Each side of a robot's wrist has an open recess with a belt drive in it. The recess needs a lid that keeps out dust and water jets and can be removed to reach the belt.

Datum: the gasket's outer face, with the origin on the larger pulley-end centre.
- The recess's rim is 14 mm wide. Its outline is a circle of radius 112 mm at the origin and one of 56 mm centred at x = −232 mm, joined by tangents.
- Ten M5 threads in the rim: five at radius 105 mm, at 0°, ±52° and ±104°; two at (−135, ±74.7); three at radius 49 mm about the small centre, at 104°, 180° and 256°.
- Pulleys and shaft ends stand 19.3 mm out of the datum face.

The lid may be knocked against fixtures, and it travels at the arm's end, so it should be light. Two per robot, 2,000 a year. No tool may cost more than €40,000.

A permanent mould suits 2,000 lids a year and stays within the tool limit, which a pressure die of this size would strain. The lid is gravity cast in A356, with 3° of draft inside and out.

It follows the rim's outline and stands 26 mm high. The roof is 4 mm thick, so its inside lies at 22 mm and clears the pulleys by 2.7 mm. A 19 mm radius round the top edge lets it glance off fixtures.

The side wall is 16 mm thick at the rim, because the screws go down inside it. Each has a 15 mm seat milled from outside, 7 mm above the joint face, so its head is sunk and short M5 screws are enough. At the large end about 2 mm of wall remains behind a seat, which keeps the recess closed. These thick places need careful feeding in the mould.

The rim is cast with 3 mm of stock and milled flat for the gasket.

The model, in build123d:

```python
"""Wrist cover."""

import math
from functools import cache
from typing import NamedTuple
from build123d import *

X, Y, Z = Vector(1, 0, 0), Vector(0, 1, 0), Vector(0, 0, 1)
STOCK = 3  # on the cast faces that are machined
LEAD_IN = 0.5
CLEAR = {3: 3.4, 4: 4.5, 5: 5.5, 6: 6.6, 8: 9, 10: 11, 12: 13.5, 16: 17.5, 20: 22, 24: 26}


class Seat(NamedTuple):
    """A round machined face or bore. at: the middle of its floor; out: toward the tool; core: what is already open."""

    at: Vector
    out: Vector
    d: float
    height: float
    core: float = 0
    lead_in: float = 0  # the height of the chamfered mouth, if it has one
    chamfer: float = LEAD_IN


class Pad(NamedTuple):
    """A flat machined face, length along the x of facing(at, out)."""

    at: Vector
    out: Vector
    length: float
    width: float
    height: float


class Drilled(NamedTuple):
    """A drilled hole. at: its mouth; depth: of the full diameter; tap, thread: size and length of its thread."""

    at: Vector
    out: Vector
    d: float
    depth: float
    tap: int = 0
    thread: float = 0
    reamed: bool = False
    pitch: float = 0  # if it isn't the coarse one


def polar(radius, angle):
    return radius * math.cos(math.radians(angle)), radius * math.sin(math.radians(angle))


def facing(at, out, x_dir=None):
    """The plane through at whose normal is out."""
    out = Vector(out).normalized()
    x_dir = Vector(x_dir) if x_dir is not None else Y if abs(out.X) > 0.9 else X
    return Plane(origin=at, x_dir=x_dir - out * x_dir.dot(out), z_dir=out)


def outline(plane, corners):
    """A polygon; a third number rounds that corner."""
    with BuildSketch(plane) as sketch:
        flat = [c[:2] for c in corners]
        anticlockwise = sum(a[0] * b[1] - a[1] * b[0] for a, b in zip(flat, flat[1:] + flat[:1])) > 0
        Polygon(*(flat if anticlockwise else flat[::-1]), align=None)
        for u, v, radius in (c for c in corners if len(c) == 3):
            fillet(sketch.vertices().sort_by_distance((u, v, 0))[0], radius)
    return sketch.sketch


def circle(plane, d, bore=0, flat=0):
    """A disc or ring; flat: the distance of a driving flat from the axis, toward +x."""
    with BuildSketch(plane) as sketch:
        Circle(d / 2)
        if bore:
            Circle(bore / 2, mode=Mode.SUBTRACT)
        if flat:
            with Locations((flat + d / 2, 0)):
                Rectangle(d, d, mode=Mode.SUBTRACT)
    return sketch.sketch


def oblong(plane, u0, u1, v0, v1, radius=0):
    return outline(plane, [(u, v, radius) if radius else (u, v) for u, v in ((u0, v0), (u1, v0), (u1, v1), (u0, v1))])


def pear(plane, big, small, distance):
    """Two circles and their tangents: radius big at the origin, small at that distance along -x."""
    lean = 90 + math.degrees(math.asin((big - small) / distance))
    (bx, by), (sx, sy) = polar(big, lean), polar(small, lean)
    with BuildSketch(plane) as sketch:
        with BuildLine():
            ThreePointArc((bx, -by), (big, 0), (bx, by))
            Line((bx, by), (sx - distance, sy))
            ThreePointArc((sx - distance, sy), (-distance - small, 0), (sx - distance, -sy))
            Line((sx - distance, -sy), (bx, -by))
        make_face()
    return sketch.sketch


def boss(plane, d, start, end, mode=Mode.ADD, bore=0, flat=0):
    """A cylinder along the plane's normal."""
    extrude(circle(plane.offset(start), d, bore, flat), end - start, dir=plane.z_dir, mode=mode)


def turned(profile, plane=Plane.XY, mode=Mode.ADD):
    """Revolves (radius, height) corners about the plane's normal."""
    section = Plane(origin=plane.origin, x_dir=plane.x_dir, z_dir=-plane.y_dir)
    revolve(outline(section, profile), Axis(plane.origin, plane.z_dir), mode=mode)


@cache
def cut_shape(kind, *sizes):
    """What a seat, pad or hole takes away, about its own origin."""
    cut = kind(None, None, *sizes)
    with BuildPart() as tool:
        if kind is Drilled:
            r = cut.d / 2
            mouth = [(r, -cut.thread), (cut.tap / 2, -cut.thread), (cut.tap / 2, 1)] if cut.tap else [(r, 1)]
            turned([(0, -cut.depth - 0.3 * cut.d), (r, -cut.depth), *mouth, (0, 1)])
        elif kind is Pad:
            extrude(oblong(Plane.XY, -cut.length / 2, cut.length / 2, -cut.width / 2, cut.width / 2, 10), cut.height)
        elif kind is Seat and cut.lead_in:
            r = cut.d / 2
            turned([(0, 0), (r, 0), (r, cut.lead_in - cut.chamfer), (r + cut.chamfer + LEAD_IN, cut.lead_in + LEAD_IN), (0, cut.lead_in + LEAD_IN)])
        else:
            boss(Plane.XY, cut.d, 0, cut.height)
    return tool.part


def machine(cuts):
    """Takes the listed seats, faces and holes out of the part."""
    add([facing(cut.at, cut.out) * cut_shape(type(cut), *cut[2:]) for cut in cuts], clean=False, mode=Mode.SUBTRACT)


def level(z):
    return Plane.XY.offset(z)


A5_CROSS = -232
COVER_H = 26
COVER_WALL = 4
CHEEK_R, CHEEK_TAIL, CHEEK_RIM = 112, 56, 14
CHEEK_SCREWS = [*(polar(CHEEK_R - 7, a) for a in (-104, -52, 0, 52, 104)), (-135, 74.7), (-135, -74.7), *((A5_CROSS + x, y) for x, y in (polar(CHEEK_TAIL - 7, a) for a in (104, 180, 256)))]
WRIST_COVER_LIP = 7
WRIST_COVER_CUTS = [Pad(Vector(-88, 0, 0), -Z, 420, 240, STOCK + 1), *(Drilled(Vector(x, y, 0), -Z, CLEAR[5], WRIST_COVER_LIP + 3) for x, y in CHEEK_SCREWS), *(Seat(Vector(x, y, WRIST_COVER_LIP), Z, 15, COVER_H - WRIST_COVER_LIP) for x, y in CHEEK_SCREWS)]


@cache
def cast_wrist_cover():
    with BuildPart() as cover:
        extrude(pear(level(-STOCK), CHEEK_R, CHEEK_TAIL, -A5_CROSS), COVER_H + STOCK, taper=3)
        fillet(cover.faces().sort_by(Axis.Z)[-1].edges(), 19)
        extrude(pear(level(-STOCK), CHEEK_R - CHEEK_RIM - 2, CHEEK_TAIL - CHEEK_RIM - 2, -A5_CROSS), COVER_H + STOCK - COVER_WALL, taper=3, mode=Mode.SUBTRACT)
        fillet(cover.faces().filter_by(Axis.Z).sort_by(Axis.Z)[1].edges(), 5)
    return cover.part


with BuildPart() as cover:
    add(cast_wrist_cover())
    machine(WRIST_COVER_CUTS)

result = cover.part
```
